Behind the motor of an 80 mm robot joint, one part has to hold the rear shaft bearing and two circuit boards. Distances run rearward from the motor housing's rear face, and angles counter-clockwise as seen from the rear.

- Housing: 69 mm centring bore. On a 73 mm circle, M2 threads at 51, 141, 231 and 321 degrees and a 2.5 mm dowel at 31.
- Ball bearing: 37 × 4 mm, at −8.2 to −4.2 mm, thrust 100 N either way.
- Motor coils: 50 to 64 mm across, ending at −5.5 mm.
- Encoder ring: 56 mm, spinning, with its hub between −2.8 and 0 mm. The hub's 33.8 mm neck reaches forward to the bearing.
- Encoder board: front at 1.2 mm, M2 screws on a 62.4 mm circle at 30, 150 and 270 degrees.
- Drive board: front at 5.7 mm, four M2 studs on the 73 mm circle from 10.5 degrees.
- Five motor leads rise 31 mm from the axis, at 334 to 347 degrees.
- A cover of 77.6 mm bore slides over.
- 1,000 a year.

Everything here is round except the cable openings and the supports for the drive board, so I turn the part from 6061-T6 bar with a full rim and mill that rim down to four posts. They are 6 mm wide and reach 5.7 mm.

The bearing's seat is 37.02 mm, a bonding fit, in a 40 mm boss. A 1 mm lip with a 34.6 mm bore backs the bearing against rearward thrust, and the bond holds it the other way. A 68.97 mm spigot, 2.5 mm long, centres it all in the housing.

The encoder ring spins in a well of 57.2 mm, with 0.6 mm around it. The well's underside stays 1 mm clear of the coils. Around the well, a flat deck at 1.2 mm carries the encoder board.

Three curved openings, 7.6 mm wide, pierce the well and deck. The motor leads rise through the shortest. The flange is 77.5 mm across, so the cover slides over it. Tumbling removes the milling burrs before anodising.

The model, in CadQuery:

```python
"""Bearing carrier."""

from math import cos, hypot, radians, sin
import cadquery as cq

BODY_D = 80
PROJECTION = 14.5  # from the joint's output face to its main bearing's outer ring
RING_L = 14.5
FLANGE_T = 3
HOUSING_L = 23
COVER_L = 14
BOLT_R = 36.5  # housing screws, dowel and drive board studs
EDGE = 0.5  # chamfer on the end faces
LEAD = 0.3  # chamfer at seams, and lead-in of seats and spigots
FINE = 0.2  # broken edge
COVER_PLAY = 0.1
CARRIER_PLAY = 0.03
SEAT_PLAY = 0.02  # on the diameter of ball bearings that are bonded in
CLEAR = {1.6: 1.8, 2: 2.2, 2.5: 2.7, 3: 3.5}
SHAFT_BEARING = (30, 37, 4)  # 6706
SHAFT_SEAL = (28, 35, 4)
SPRING_GAP = 1
RING_ANGLE = 111
STATOR_D = 69
BEARING_SPAN = 23  # clear between the two shaft bearings
BOSS_D = 40
BOSS_L = 18
SEAL_STOP_L = 0.8
COVER_ANGLES = [10.5 + 90 * k for k in range(4)]
CARRIER_ANGLES = [RING_ANGLE - 60 + 90 * k for k in range(4)]
DOWEL_ANGLE = 31
DOWEL_HOLE_D = 2.6
CARRIER_FLANGE, CARRIER_SPIGOT, CARRIER_RIM_BORE = 2, 2.5, 68.6
WELL_D, WELL_WALL, WELL_FLOOR, BEARING_STOP_D = 57.2, 1.2, 1, 34.6
POST_W = 6
WAY_R, WAY_W = 28.8, 7.6  # cable ways
WAYS = [(76, [90, 210]), (36, [350])]  # arc, places; beside the short one the deck backs the encoder board near the header that joins it to the drive board
EAR_R, EAR_ANGLES = 31.2, [150 + 120 * k for k in range(3)]
ENCODER_T = 1
BOARD_T = 1.6
BOARD_UNDER = 6.7
LINK_GAP = 3.5
COVER_BORE = 77.6
RING_Z = PROJECTION
FLEX_Z = RING_Z + RING_L
HOUSING_Z = FLEX_Z + FLANGE_T
COVER_Z = HOUSING_Z + HOUSING_L
REAR_Z = COVER_Z + COVER_L
SHAFT_SEAL_Z = HOUSING_Z - BOSS_L
SPRING_Z = SHAFT_SEAL_Z + SHAFT_SEAL[2] + SEAL_STOP_L
FRONT_BEARING_Z = SPRING_Z + SPRING_GAP
REAR_BEARING_Z = FRONT_BEARING_Z + SHAFT_BEARING[2] + BEARING_SPAN
MOTOR_HUB_Z = REAR_BEARING_Z + SHAFT_BEARING[2]
BOARD_TOP = REAR_Z - BOARD_UNDER
BOARD_Z = BOARD_TOP - BOARD_T
ENCODER_Z = BOARD_Z - LINK_GAP - ENCODER_T
CARRIER_DECK = ENCODER_Z - COVER_Z
POST_H = BOARD_Z - COVER_Z


def polar(r, angle):
    return r * cos(radians(angle)), r * sin(radians(angle))


def circle_of(r, angles):
    return [polar(r, a) for a in angles]


def chamfered(section):
    """The corners of a half section, given as (radius, z) or (radius, z, chamfer)."""
    points = []
    for k, (r, z, *size) in enumerate(section):
        for other in (section[k - 1], section[(k + 1) % len(section)]) if size else ():
            share = size[0] / hypot(other[0] - r, other[1] - z)
            points.append((r + (other[0] - r) * share, z + (other[1] - z) * share))
        if not size:
            points.append((r, z))
    return points


def arc_slot(r, width, arc, angle):
    """A round-ended slot along an arc, cut to both sides of the XY plane."""
    start, end = angle - arc / 2, angle + arc / 2
    inner, outer = r - width / 2, r + width / 2
    (sx, sy), (ex, ey) = polar(r, start), polar(r, end)
    (sdx, sdy), (edx, edy) = polar(width / 2, start - 90), polar(width / 2, end + 90)
    return (
        cq.Workplane("XY")
        .moveTo(*polar(outer, start))
        .threePointArc(polar(outer, angle), polar(outer, end))
        .threePointArc((ex + edx, ey + edy), polar(inner, end))
        .threePointArc(polar(inner, angle), polar(inner, start))
        .threePointArc((sx + sdx, sy + sdy), polar(outer, start))
        .close()
        .extrude(POST_H, both=True)
    )


CARRIER_R, REAR_SEAT_R = (COVER_BORE - COVER_PLAY) / 2, (SHAFT_BEARING[1] + SEAT_PLAY) / 2
CARRIER_SEAT, CARRIER_STOP = REAR_BEARING_Z - COVER_Z, MOTOR_HUB_Z - COVER_Z
CARRIER_PILOT_R = (STATOR_D - CARRIER_PLAY) / 2
CARRIER_SECTION = [
    (REAR_SEAT_R, CARRIER_SEAT, LEAD), (BOSS_D / 2, CARRIER_SEAT, LEAD), (BOSS_D / 2, CARRIER_STOP - LEAD),
    (WELL_D / 2 + WELL_WALL, CARRIER_STOP - LEAD, EDGE), (WELL_D / 2 + WELL_WALL, -CARRIER_SPIGOT),
    (CARRIER_PILOT_R, -CARRIER_SPIGOT, LEAD), (CARRIER_PILOT_R, 0), (CARRIER_R, 0, FINE),
    (CARRIER_R, POST_H, LEAD), (CARRIER_RIM_BORE / 2, POST_H, FINE), (CARRIER_RIM_BORE / 2, CARRIER_DECK), (WELL_D / 2, CARRIER_DECK, FINE),
    (WELL_D / 2, CARRIER_STOP + WELL_FLOOR), (BEARING_STOP_D / 2, CARRIER_STOP + WELL_FLOOR, FINE),
    (BEARING_STOP_D / 2, CARRIER_STOP), (REAR_SEAT_R, CARRIER_STOP)]

carrier = cq.Workplane("XZ").polyline(chamfered(CARRIER_SECTION)).close().revolve(360, (0, 0), (0, 1))

# four posts are left of the rim
flange_top = cq.Workplane("XY").workplane(offset=CARRIER_FLANGE)
posts = (
    flange_top.polarArray(BOLT_R, COVER_ANGLES[0], 360, len(COVER_ANGLES))
    .rect(2 * POST_W, POST_W)
    .extrude(POST_H)
)
carrier = carrier.cut(flange_top.circle(BODY_D / 2).extrude(POST_H).cut(posts))

for arc, angles in WAYS:
    for angle in angles:
        carrier = carrier.cut(arc_slot(WAY_R, WAY_W, arc, angle))

carrier = (
    carrier.copyWorkplane(cq.Workplane("XY", origin=(0, 0, POST_H)))
    .pushPoints(circle_of(BOLT_R, COVER_ANGLES)).hole(2)
    .pushPoints(circle_of(EAR_R, EAR_ANGLES)).hole(2)
    .pushPoints(circle_of(BOLT_R, CARRIER_ANGLES)).hole(CLEAR[2])
    .pushPoints(circle_of(BOLT_R, [DOWEL_ANGLE])).hole(DOWEL_HOLE_D)
)

result = carrier
```
